Two of the four rotors on a 69 g toy quadcopter turn anticlockwise, seen from above, and need this propeller. Measured up from the motor's front face, the steel shaft is 1.0 mm thick and ends at 5 mm, the motor's nose ends at 0.5 mm, and a fixed lip round it ends at 0.75 mm. The rotor turns in a foam duct, 54.4 to 55 mm wide, that runs from −3.4 to 7.1 mm.

Each must lift 17 g in hover at about 25,000 rpm and 26 g at 31,000 rpm. The motor can give 1.5 mN m. The propeller is pushed on by hand with the motor backed up, stays on by itself and can be replaced. It will strike fingers and furniture. At two in each toy, the need is 200,000 a year.

Polypropylene bends at a strike where a stiffer plastic would chip, and injection moulding makes hub and blades in one shot. Two blades of 50 mm diameter leave more than 2 mm to the duct. Their angle falls from 38° at the root to 11° at the tip, which keeps the pitch near 30 mm over the outer half. Seen from above, the width peaks at 6.4 mm, 13 mm out.

Measured upright, the blades are 0.9 mm thick in the middle and 0.5 mm at the edges. Square to the slope, the middle is about 0.73 mm at the hub and 0.88 mm at the tip. At 31,000 rpm one blade of 0.08 g pulls with about 12 N, or 5 MPa at its root.

The hub starts 1 mm above the motor's face, clear of nose and lip, and takes 4 mm of shaft. Its bore is 1.04 mm with three flats set for 0.92 mm. Only the flats grip, so the push stays moderate and the hub is centred. The lift is an estimate to be tested.

Without a mark, the propeller would easily be mistaken for the clockwise one, its mirror image, which fits the same shaft but would push its corner of the toy down. So each blade has a raised A on top, 13 mm out, 3 mm high and 0.2 mm proud; the same on both keeps the balance. A new propeller must match the letter on the old one, or on the one diagonally opposite. An A looks the same in a mirror, so the clockwise propeller's designer is asked to put a C of that size in its place.

CAD program (FreeCAD, mm):

```python
"""Anticlockwise propeller."""

import math
import FreeCAD as App
import Part
from FreeCAD import Vector

MOTOR_Z = 22.4  # the motor's front face, over the floor that the toy stands on
SHAFT_D = 1
SHAFT_OUT = 5
HUB_Z = MOTOR_Z + 1
HUB_D = 4.4
HUB_H = 6.4
HUB_BORE = 1.04
HUB_GRIP = 0.08  # three flats in the bore are so much under the shaft
BLADE = [(1.2, 2.4, 38), (4, 4, 33), (8, 5.4, 27), (13, 6.4, 20), (18, 6.1, 15), (22.5, 4.6, 12), (25, 2.4, 11)]  # radius, width, pitch angle
BLADE_Z = 2.2  # mid chord over the hub's underside
BLADE_T = 0.9
BLADE_EDGE = 0.5
MARK_X = 13  # middle of the letter on each blade, from the axis
MARK_H = 0.2  # it stands so far out of the blade's top


def blade_section(radius, width, angle):
    """A cambered section; the leading edge is the upper one, at +y."""
    rise = width / 2 * math.tan(math.radians(angle))
    camber = 0.035 * width
    back = [
        Vector(radius, -width / 2, BLADE_Z - rise + BLADE_EDGE / 2),
        Vector(radius, 0, BLADE_Z + camber + BLADE_T / 2),
        Vector(radius, width / 2, BLADE_Z + rise + BLADE_EDGE / 2),
    ]
    face = [
        Vector(radius, -width / 2, BLADE_Z - rise - BLADE_EDGE / 2),
        Vector(radius, 0, BLADE_Z + camber - BLADE_T / 2),
        Vector(radius, width / 2, BLADE_Z + rise - BLADE_EDGE / 2),
    ]
    spline = Part.BSplineCurve()
    spline.interpolate(face)
    return Part.Wire([
        Part.Arc(*back).toShape(),
        Part.LineSegment(back[2], face[2]).toShape(),
        spline.toShape(),
        Part.LineSegment(face[0], back[0]).toShape(),
    ])


def make_anticlockwise_propeller():
    """Origin in the middle of the hub's underside."""
    origin = Vector(0, 0, 0)
    axis = Vector(0, 0, 1)

    blade = Part.makeLoft([blade_section(*row) for row in BLADE], True, False, False, 8)

    # an A for anticlockwise, its top toward the tip; it follows the blade, with upright sides that leave the mould
    outline = [(-1.5, -1.3), (1.5, -0.3), (1.5, 0.3), (-1.5, 1.3), (-1.5, 0.75), (0.75, 0), (-1.5, -0.75), (-1.5, -1.3)]
    letter = Part.Face(Part.makePolygon([Vector(MARK_X + x, y, 0) for x, y in outline]))
    mark = letter.extrude(Vector(0, 0, HUB_H))
    bar = Part.makeBox(0.5, 1.3, HUB_H, Vector(MARK_X - 0.45 - 0.5 / 2, -1.3 / 2, 0))
    mark = mark.fuse(bar).removeSplitter()
    mark = mark.common(blade.translated(Vector(0, 0, MARK_H)))

    blade = blade.fuse(mark)

    side = Part.makePolygon([
        Vector(0, 0, 0),
        Vector(HUB_D / 2 - 0.2, 0, 0),
        Vector(HUB_D / 2, 0, 0.6),
        Vector(HUB_D / 2, 0, 3.5),
        Vector(HUB_D / 2 - 0.1, 0, HUB_H - 2),
    ])
    start = Vector(HUB_D / 2 - 0.1, 0, HUB_H - 2)
    end = Vector(0.7, 0, HUB_H)
    chord = end - start
    sagitta = HUB_D / 2 - math.sqrt((HUB_D / 2) ** 2 - (chord.Length / 2) ** 2)
    outward = Vector(chord.z, 0, -chord.x).normalize()
    nose = Part.Arc(start, (start + end) * 0.5 + outward * sagitta, end).toShape()
    top = Part.makePolygon([end, Vector(0, 0, HUB_H), origin])
    hub = Part.Face(Part.Wire(side.Edges + [nose] + top.Edges)).revolve(origin, axis, 360)

    propeller = hub.multiFuse([blade, blade.rotated(origin, axis, 180)]).removeSplitter()

    depth = MOTOR_Z + SHAFT_OUT - HUB_Z
    corner = (SHAFT_D - HUB_GRIP) / 2 / math.cos(math.pi / 3)
    angles = [math.radians(a) for a in (0, 120, 240)]
    points = [Vector(corner * math.cos(a), corner * math.sin(a), 0) for a in angles]
    flats = Part.Face(Part.makePolygon(points + points[:1])).extrude(Vector(0, 0, depth))
    bore = Part.makeCylinder(HUB_BORE / 2, depth).rotated(origin, axis, 180).common(flats)
    propeller = propeller.cut(bore)
    propeller = propeller.cut(Part.makeCone(HUB_BORE / 2 + 0.3, HUB_BORE / 2 - 0.1, 0.4))  # lead-in
    return propeller.removeSplitter()


result = make_anticlockwise_propeller()
Part.show(result)
```
